The electrical cabinet of a mobile glass table is a folded shell of 1.5 mm sheet, open at its ends. This part closes the end that faces the operator, and carries the mains isolator, a lit stop button and the mains connector.

- The shell is 400 mm high and 242 mm deep, from its back to the door frame. Its middle is 445 mm above the floor.
- Isolator: 22 mm neck, 68 mm square plate, switch block 56 mm square and 66 mm deep behind.
- Stop button: 22 mm neck, 38 mm head, contacts 32 x 42 mm.
- Connector: M25 thread, 31 mm nut, cord leaving downward.
- All three are wired through the door opening at the front.
- Glass dust must stay out.

Quantity: 120 a year.

Hands and tools come in from the door side, so I put the stop button and the connector near the front, 210 and 195 mm from the back edge. The button's contacts, 32 mm wide, then still clear the door frame by 16 mm. The isolator sits behind the button, 135 mm from the back edge, so it is fitted and wired first.

From the middle of the height, the isolator and the stop button are 160 mm up and the connector 115 down. That leaves 22 mm between the isolator's plate and the button's head, and keeps the supply cord away from both.

The floor sets that height: IEC 60204-1 asks for at least 600 mm for the isolator's handle, and an emergency stop needs the same. Side by side, both are 605 mm above the floor. In one column over the connector, 100 and 25 mm above the middle, they would be at 545 and 470 mm and miss it by 55 and 130 mm. The isolator's plate still ends 6 mm below the top edge, and its block 10 mm under the shell's roof.

The part is a flat DC01 sheet, 242 x 400 mm, laser-cut in one pass with its holes: two of 22.5 and one of 25.5 mm, a close fit that the devices' own faces cover. At 1.5 mm it matches the shell, so the seam welds evenly and closes against dust. It needs no flanges, since the shell and door frame stiffen all four edges.

CAD program (CadQuery, mm):

```python
"""Control end."""

import cadquery as cq

SHEET = 1.5
CABINET = (1015, 400, 245)
CABINET_Y = -1490
CABINET_Z = 445
DOOR_FRAME = 3
ISOLATOR_Y, STOP_Y, CONTROL_Z = -1625, -1700, 605  # at least 600 above the floor
INLET_Y, INLET_Z, CONTROL_HOLE, INLET_HOLE = -1685, 330, 22.5, 25.5

SHELL = (CABINET[0] - 2 * SHEET, CABINET[1], CABINET[2] - DOOR_FRAME)

result = (
    cq.Workplane("XY")
    .box(SHELL[2], SHELL[1], SHEET, centered=(False, True, True))
    .faces(">Z")
    .workplane(origin=(0, 0, 0))
    .pushPoints([(CABINET_Y - y, CONTROL_Z - CABINET_Z) for y in (ISOLATOR_Y, STOP_Y)])
    .hole(CONTROL_HOLE)
    .faces(">Z")
    .workplane(origin=(0, 0, 0))
    .pushPoints([(CABINET_Y - INLET_Y, INLET_Z - CABINET_Z)])
    .hole(INLET_HOLE)
)
```
